A small tailless drone needs a fin on each wing tip to keep it pointing forward.

Datum: x forward, z up from the tip's chord plane.
- The tip's end face is flat and upright. It runs from x 86 to x -154, up to about z 21 and down to about z -8.
- Two M3 screws enter the face at x 41 and x -49, both at z 5.
- Side load at 25 m/s: about 6 N, centred near z 28.
- The fin must cover the end face to within 1 mm of its edge and fit either side of the aircraft.
- It may strike stubble on landing and must change with hand tools.
- 600 a year.

A flat plate is enough for a fin this small, and the same plate serves left and right. I rout it from 2 mm phenolic laminate, which needs no tool of its own.

The 6 N side load acts 23 mm above the screws and gives 0.14 N m. Spread over the full 240 mm of a 2 mm plate that would be 140 / 160 mm³ = 0.9 MPa, but when the load pulls outboard, the plate hangs on its two screw heads. If only the strips under the 5.7 mm heads took it, less their 3.4 mm holes, 4.6 mm of width would be left and the stress would be 140 / 3.1 mm³ = 45 MPa. The laminate bears about 100 MPa in bending, and the plate spreads the load wider than those strips, so it is strong enough.

Most of the area stands at the rear, where it steadies the aircraft best: the top edge rises to z 76 at the tail and slopes down to the leading edge. The lower edge is a shallow arc to z -8.5 that follows the end face and leaves less than 1 mm of it bare near the front, so little hangs down to catch stubble. The upper rear corner has an 11 mm radius and the shoulder 110 mm. Two 3.4 mm holes take the screws.

The part in build123d (millimetres):

```python
"""Winglet. Lies flat: y is the aircraft's z."""

from build123d import *

TIP_NOSE_X = 86
TIP_EDGE_X = -154
EDGE_T = 3  # thickness of the wing tip's blunt trailing edge
WINGLET_T, WINGLET_SCREW_X, WINGLET_SCREW_Z = 2, (41, -49), 5
WINGLET_NOSE, WINGLET_SHOULDER, WINGLET_PEAK, WINGLET_KEEL = (92, 2), (-8, 64), (-154, 77), (-30, -8.5)
M3_CLEAR = 3.4

heel = (TIP_EDGE_X, -EDGE_T / 2)
with BuildPart() as part:
    with BuildSketch() as outline:
        with BuildLine():
            Polyline(heel, WINGLET_PEAK, WINGLET_SHOULDER, WINGLET_NOSE, (TIP_NOSE_X, -3))
            ThreePointArc((TIP_NOSE_X, -3), WINGLET_KEEL, heel)
        make_face()
        for corner, radius in ((WINGLET_PEAK, 11), (WINGLET_SHOULDER, 110), (WINGLET_NOSE, 3), (heel, 1.5)):
            fillet(outline.vertices().sort_by_distance((*corner, 0))[0], radius)
        with Locations(*[(x, WINGLET_SCREW_Z) for x in WINGLET_SCREW_X]):
            Circle(M3_CLEAR / 2, mode=Mode.SUBTRACT)
    extrude(amount=WINGLET_T, dir=(0, 0, 1))

result = part.part
```
